Design the piece from which a leg cuff hangs. It plugs into the end of a horizontal square tube, 15 mm outside and 13 mm inside, whose upper wall has a screw hole for M4, 10 mm from the end. Datum for heights is the tube's lower face.

The cuff has a flat tongue, 12 mm thick and 20 mm across, with a 6 mm cross pin parallel to the tube. The pin's middle position is 25 mm below the datum. The cuff must slide ±10 mm up and down and swivel ±15° about the pin, and both must lock when an M6 nut on the pin pulls with 5 kN. To end the swivel, the cuff's stem has a 24 mm collar, whose face is 11.1 mm ahead of the pin. The pin can take up to 24 mm of grip. Worst load is 217 N at the leg's axis, 118 mm ahead of the pin, either fore and aft or sideways. Twelve a year.

Sliding, swivelling and locking with one nut suggest a clevis whose cheeks bend onto the tongue. The gap is 12.06 mm and the cheeks are 5.97 mm, 24 mm in all as the pin allows. Closing 0.03 mm a side takes well under 1 kN of the 5, so the rest grips.

A slot 6.2 mm wide and 26 mm long gives the pin its ±10 mm. The body is 16 mm front to back; with the collar at 11.1 mm, its edges then meet at 15° of swivel.

A spigot of 12.8 mm square and 20 mm long fits the tube with room for adhesive, and has an M4 thread at 10 mm as a second hold. The sideways load governs: its 26 N m can push the cheeks 1.4 kN in opposite directions, which bends them with 195 MPa at the gap's root when the cuff is slid fully down. Beside the slot it is more: each cheek is two strips there, 4.9 mm deep, which share the 1.4 kN and bend in an S over 20 mm. That gives about 300 MPa, and 340 with the pull in one strip and the push in the other, against a yield of about 500 for 7075-T6.

It is milled from 7075-T6, with 3.5 mm corners at the gap's root, where the cheeks flex.

The model, in build123d:

```python
"""Hanger. A slotted clevis whose square spigot is bonded and screwed into the cross bar. The cuff slides and swivels in it until the pin closes the cheeks on its lug."""

import math
from build123d import *

CUFF_TRAVEL = 10
DRILL_POINT = 140
BAR = 15
BAR_WALL = 1
SPIGOT_W, SPIGOT_L, SPIGOT_SCREW_AT = BAR - 2 * BAR_WALL - 0.2, 20, 10
HANGER_W, HANGER_T, HANGER_H, HANGER_GAP, HANGER_GAP_R = 24, 16, 50, 12.06, 3.5
HANGER_PIN_AT, HANGER_SLOT, HANGER_BORE = 25, 6.2, 10
CUFF_PIN_D = 6


def face_at(origin, outward, x=(1, 0, 0)):
    return Plane(origin, x_dir=x, z_dir=outward)


def under(z):
    return face_at((0, 0, z), (0, 0, -1))


def hole(face, spots, d, depth, lead_in=0, point=False):
    """Holes into a face, with a chamfered mouth or a drill's point."""
    down = (Align.CENTER, Align.CENTER, Align.MAX)
    with Locations(*[face.location * Pos(*spot) for spot in spots]):
        Cylinder(d / 2, depth, align=down, mode=Mode.SUBTRACT)
        if lead_in:
            Cone(d / 2, d / 2 + lead_in, lead_in, align=down, mode=Mode.SUBTRACT)
        if point:
            with Locations((0, 0, -depth)):
                Cone(0, d / 2, d / 2 / math.tan(math.radians(DRILL_POINT / 2)), align=down, mode=Mode.SUBTRACT)


def block(x, y, z, mode=Mode.ADD):
    with Locations((sum(x) / 2, sum(y) / 2, sum(z) / 2)):
        Box(x[1] - x[0], y[1] - y[0], z[1] - z[0], mode=mode)


def about(size):
    return -size / 2, size / 2


with BuildPart() as part:
    with BuildSketch(Plane.YZ):
        with Locations((BAR, 0)):
            Rectangle(BAR + HANGER_H, HANGER_W, align=(Align.MAX, Align.CENTER))
        RectangleRounded(2 * HANGER_H, HANGER_GAP, HANGER_GAP_R, align=(Align.MAX, Align.CENTER), mode=Mode.SUBTRACT)
    extrude(amount=HANGER_T / 2, both=True)
    block(about(SPIGOT_W), [BAR / 2 + v for v in about(SPIGOT_W)], (HANGER_W / 2, HANGER_W / 2 + SPIGOT_L))
    chamfer(part.faces().sort_by(Axis.Z)[-1].edges(), 0.3)
    with BuildSketch():
        with Locations((0, -HANGER_PIN_AT)):
            SlotOverall(2 * CUFF_TRAVEL + CUFF_PIN_D, HANGER_SLOT, rotation=90)
    extrude(amount=HANGER_W / 2, both=True, mode=Mode.SUBTRACT)
    hole(under(-HANGER_W / 2), [(0, -BAR / 2)], HANGER_BORE, HANGER_W - 4, point=True)
    hole(face_at((0, BAR, 0), (0, 1, 0)), [(0, -HANGER_W / 2 - SPIGOT_SCREW_AT)], 4, BAR)

result = part.part
```
